We need a bracket that carries the drone's second satellite antenna behind the engine cage, with open sky above it. Measure from the centre of a 4.5 mm hole in the cage's top plate, x forward and y left. The plate is 2.5 mm thick and its rear edge lies 7 mm behind the hole. The bracket goes against its underside. The antenna is a flat puck, 40 mm across and 32 g, centred at x -48, y -31. Its base lies level with the plate's underside and has two M3 threads, 7 mm deep, at 8 mm before and behind its centre. Expect engine vibration, rain and sun. Quantity: 50 a year.

The antenna's base and the cage plate's underside share one level, so a flat plate does the job with no bend. I cut it by laser from 2 mm 7075-T6 and anodise it black against the weather. One M4 screw and a lock nut clamp it under the cage. That single screw holds the bracket's direction by friction alone, which I accept for 32 g at 57 mm.

Two 3.4 mm holes, 16 mm apart fore and aft, take the antenna's screws from below. M3 x 8 leaves 6 mm in its 7 mm threads. The outline runs straight from the cage screw to the antenna and is about 34 mm wide between them. Its far end stays under the puck, so no plate stands out behind it, and every corner is rounded by 5 to 12 mm, since people reach past it to the engine.

CAD program (CadQuery, mm):

```python
"""Tail bracket. Holds the second satellite antenna out behind the cage.

x and y count from the drone's own origin, which puts the cage plate's hole at (-290, -8); z = 0 is the bracket's underside.
"""

import cadquery as cq

PLATE = 2
CLEAR = {2.5: 2.9, 3: 3.4, 4: 4.5, 5: 5.5, 6: 6.6}
BRACKET_SCREW = (-290, -8)
PUCK_AT = (-338, -39)


def pair(at, x=0, y=0):
    return [(at[0] - x, at[1] - y), (at[0] + x, at[1] + y)]


UNIT_PITCH = {"pump": 8, "radio": 20, "ignition": 18, "plug": 17, "stop": 17, "power": 17, "antenna": 8}  # half the distance between a unit's two screws
PUCK_SCREWS = pair(PUCK_AT, x=UNIT_PITCH["antenna"])

(x, y), (px, py) = BRACKET_SCREW, PUCK_AT

# (x, y, corner radius)
corners = [
    (x + 9, y + 11, 5),
    (x - 14, y + 11, 10),
    (px - 15, py + 9, 12),
    (px - 9, py - 18, 12),
    (px + 18, py - 12, 10),
    (x + 9, y - 13, 5),
]

bracket = cq.Workplane("XY").polyline([c[:2] for c in corners]).close().extrude(PLATE)
for cx, cy, radius in corners:
    bracket = bracket.edges(cq.selectors.NearestToPointSelector((cx, cy, PLATE / 2))).fillet(radius)

bracket = (
    bracket.faces(">Z")
    .workplane(origin=(0, 0, PLATE))
    .pushPoints([BRACKET_SCREW])
    .hole(CLEAR[4])
    .pushPoints(PUCK_SCREWS)
    .hole(CLEAR[3])
)

result = bracket
```
